This is a corner post of an octagonal card cage that hangs under a bulkhead; 400 a year. Put the origin on the cage's axis, 748 mm above the base plate's top face, where the whole drive has its own. Heights are counted from that face, and the bulkhead is 151 mm above it.

The same post serves two opposite corners and must suit both; sizes are given for +X −Y. Sheet covers lie on the planes x = 114 and y = −114, and cross the corner from (114, −89) to (89, −114). The cards slide in from below; their corner runs from (97, −86) to (86, −97). On one card a switch lever stands out to x = 100 at y = −68.

Captive M5 screws, 9 mm long, enter the X face at y = −77.5, at heights of 13, 36, 115 and 138 mm. They are undone at every service. M4 cover screws enter the Y face at x = 78, at 6 and 143 mm. Both ends take M4 screws at (102, −93) and (93, −102), and the lower end an M5 at (107, −79).

The post has the same section from base to bulkhead, so it is a 6063 extrusion, cut to 151 mm and drilled.

Two legs, 12 mm thick, back the covers on both planes, joined by a 9.9 mm web across the corner. The web's inside stays 3.5 mm off the cards' corners and the legs 5 mm off their edges and 2 mm off the switch lever, so the stack slides past.

Service screws would soon wear threads in soft aluminium. The X face therefore has 10 mm bores for pressed-in steel nuts. Besides the four that are asked for there is a fifth at 50 mm, a spare. The Y face's screws are seldom undone, so its M4 threads are cut straight into the leg.

The end threads are 10 mm deep. The M5 at the foot is cut 10.5 mm deep, but runs out into the lowest nut's bore from 8 mm up, so its screw must reach in less than 8 mm or it strikes the nut.

The part in CadQuery (millimetres):

```python
"""Mirrored bar. Z = 0 lies on the cage's axis, 748 mm above the base plate's top face, which is at Z = -748."""

import cadquery as cq

BULKHEAD_TOP = -591
BULKHEAD_T = 6
BULKHEAD_LOW = BULKHEAD_TOP - BULKHEAD_T
CAGE_HALF = 114
CAGE_END = -752
BASE_T = 4
BASE_TOP = CAGE_END + BASE_T
BAR_FLAT, BAR_EDGE, BAR_IN, BAR_THROAT, BAR_SCREW = 88, 68, 102, 86, (102, 93)
CAPTIVE_Y, EAR_SCREW_Z, TONGUE_SCREW_Z, SPARE_NUT_Z = 77.5, (-735, -610), (-712, -633), -698
INSERT_D = 10
LID_SCREW_X, LID_SCREW_Z = 78, {1: (-681, -612), -1: (-742, -605)}  # the Y face's cover screws: 1 for the bar at +X +Y, -1 for this one
BASE_POST = (107, 79)
PITCH = {2.5: 0.45, 3: 0.5, 4: 0.7, 5: 0.8, 6: 1, 8: 1.25, 10: 1.5}


def core_depth(d, depth):
    """How deep the drill's full diameter goes in a blind hole."""
    return depth + 3 * PITCH[d]


def tapped(d, depth):
    """A cutter for a blind tapped hole, down from the origin."""
    r = d / 2
    core = r - PITCH[d] / 2
    low = -core_depth(d, depth)
    return (
        cq.Workplane("XZ")
        .polyline([(0, 0), (r, 0), (r, -depth), (core, -depth), (core, low), (0, low - 0.36 * core)])
        .close()
        .revolve(360, (0, 0), (0, 1))
    )


BAR_ENDS = [BAR_SCREW, BAR_SCREW[::-1]]
BAR_LEG = [(BAR_IN, BAR_THROAT), (BAR_IN, BAR_EDGE), (CAGE_HALF, BAR_EDGE), (CAGE_HALF, BAR_FLAT)]
BAR_SECTION = BAR_LEG + [(y, x) for x, y in reversed(BAR_LEG)]
BAR_NUTS = EAR_SCREW_Z + TONGUE_SCREW_Z + (SPARE_NUT_Z,)

side = -1  # 1 for the bar at +X +Y, -1 for its mirror image at +X -Y

bar = (
    cq.Workplane("XY", origin=(0, 0, BASE_TOP))
    .polyline([(x, side * y) for x, y in BAR_SECTION])
    .close()
    .extrude(BULKHEAD_LOW - BASE_TOP)
)

nuts = (
    cq.Workplane("YZ", origin=(CAGE_HALF, 0, 0))
    .pushPoints([(side * CAPTIVE_Y, z) for z in BAR_NUTS])
    .circle(INSERT_D / 2)
    .extrude(BAR_IN - CAGE_HALF)
)
bar = bar.cut(nuts)

down = tapped(4, 10)
up = down.rotate((0, 0, 0), (1, 0, 0), 180)
for x, y in BAR_ENDS:
    bar = bar.cut(down.translate((x, side * y, BULKHEAD_LOW)))
    bar = bar.cut(up.translate((x, side * y, BASE_TOP)))

# it runs out into the first nut's seat
post = (
    cq.Workplane("XY", origin=(BASE_POST[0], side * BASE_POST[1], BASE_TOP))
    .circle(5 / 2)
    .extrude(10.5)
)
bar = bar.cut(post)

lid_screws = (
    cq.Workplane("XZ", origin=(0, side * CAGE_HALF, 0))
    .pushPoints([(LID_SCREW_X, z) for z in LID_SCREW_Z[side]])
    .circle(4 / 2)
    .extrude(side * (CAGE_HALF - BAR_IN))
)
bar = bar.cut(lid_screws)

result = bar
```
